This part carries a gearmotor and a wheel axle on the plastic wall of a field robot. Measure z outward from the wall's pad, on the axle's axis.

The wall has a 42.6 mm hole and M4 threads at (±27, ±15). The gearmotor, 42 across, comes through it with its face at z 1.2: pilot 25 × 2, four M4 threads on a 35 mm circle. A 1.5 mm rubber ring, 43 × 52, seals wall to part. The axle runs in two 15 × 24 × 5 ball bearings at z 6 to 11 and 22 to 27, then a 17 × 25 × 5 lip seal at 28 to 33. The wheel begins at z 32 with a 54 mm hole, and its hub at 34.5.

The tyre's middle is at z 48. It carries 37 N, four times that over a kerb, and the motor reacts with up to 11 N m. Wet grass, hosing. Ten a year.

Everything here depends on concentric bores, so I turn it from 6061 bar and cut the gear's pilot, both bearing seats and the seal's seat in one chucking, those behind the shoulder with a back-boring bar. Drilling follows on the mill, then a masked powder coat.

A 150 N kerb load loads the outer bearing with 150 × 39.5/16 = 370 N, which a bearing of this size takes. The seats are 23.99 for a light press, on either side of a 21.5 mm shoulder, so each bearing has a stop.

A 74 × 5 disc spreads the load on the plastic; four screws at radius 31 take 11 N m with about 90 N each. A recess 1.2 deep squeezes the 1.5 mm rubber while the disc seats hard. The nose is 48 across, so it enters the wheel's 54 mm hole. The gear's screws come in from its end, in counterbores 5.2 deep that hide head and sealing washer.

CAD program (FreeCAD, mm):

```python
"""Motor flange. Carries the gearmotor, both axle bearings and the lip seal, each against a shoulder"""

import math
import FreeCAD as App
import Part
from FreeCAD import Vector

CLEAR = {2.2: 2.6, 2.9: 3.4, 3.5: 4, 4.2: 4.8, 4: 4.5, 5: 5.5, 6: 6.6}
EDGE, LEAD = 0.5, 0.8  # chamfers of turned pieces: on edges, and on ends that enter something
GEAR_PILOT_D = 25
GEAR_SCREW_R = 17.5
GEAR_PILOT_PLAY = 0.06
FLANGE_D, FLANGE_PLATE_T, FLANGE_NOSE_D, FLANGE_L = 74, 5, 48, 33
FLANGE_SCREWS, FLANGE_COUNTERBORE = (27, 15), (7.5, 5.2)
GASKET_RECESS_D = 54
GASKET_RECESS = 1.2
BALL, BALLS_Z, BALL_SEAT, BALL_SHOULDER_D, BALL_SEAT_Z = (15, 24, 5), (6, 22), 23.99, 21.5, 3.5  # two 6802, pressed into M7 seats on either side of a shoulder
SEAL, SEAL_Z = (17, 25, 5), 28
SIDES = (-1, 1)


def four(x, y):
    return [(i * x, j * y) for i in SIDES for j in SIDES]


def circle(radius, count, start=0):
    return [(radius * math.cos(a), radius * math.sin(a)) for a in (math.radians(start + 360 * k / count) for k in range(count))]


def drill(shape, points, z, d, depth):
    return shape.cut([Part.makeCylinder(d / 2, depth, Vector(x, y, z - depth)) for x, y in points])


def turned(profile):
    """Revolves corners (radius, z) about z."""
    corners = [Vector(r, 0, z) for r, z in profile]
    face = Part.Face(Part.makePolygon(corners + corners[:1]))
    return face.revolve(Vector(0, 0, 0), Vector(0, 0, 1), 360)


FLANGE_POINTS = four(*FLANGE_SCREWS)
GEAR_POINTS = circle(GEAR_SCREW_R, 4)

rim, nose, seal, ball, shoulder, pilot = FLANGE_D / 2, FLANGE_NOSE_D / 2, SEAL[1] / 2, BALL_SEAT / 2, BALL_SHOULDER_D / 2, (GEAR_PILOT_D + GEAR_PILOT_PLAY) / 2
inner_z, outer_z = BALLS_Z[0] + BALL[2], BALLS_Z[1]
part = turned([(GASKET_RECESS_D / 2, 0), (rim - EDGE, 0), (rim, EDGE), (rim, FLANGE_PLATE_T - EDGE), (rim - EDGE, FLANGE_PLATE_T), (nose, FLANGE_PLATE_T), (nose, FLANGE_L - LEAD), (nose - LEAD, FLANGE_L),
               (seal + EDGE, FLANGE_L), (seal, FLANGE_L - EDGE), (seal, SEAL_Z), (ball + 0.2, SEAL_Z), (ball, SEAL_Z - EDGE), (ball, outer_z), (shoulder, outer_z), (shoulder, inner_z), (ball, inner_z),
               (ball, BALL_SEAT_Z + EDGE), (pilot, BALL_SEAT_Z), (pilot, GASKET_RECESS + EDGE), (pilot + EDGE, GASKET_RECESS), (GASKET_RECESS_D / 2, GASKET_RECESS)])
part = drill(part, FLANGE_POINTS, FLANGE_PLATE_T, CLEAR[4], FLANGE_PLATE_T)
part = drill(part, GEAR_POINTS, FLANGE_L, CLEAR[4], FLANGE_L)
part = drill(part, GEAR_POINTS, FLANGE_L, *FLANGE_COUNTERBORE)

result = part
Part.show(result)
```
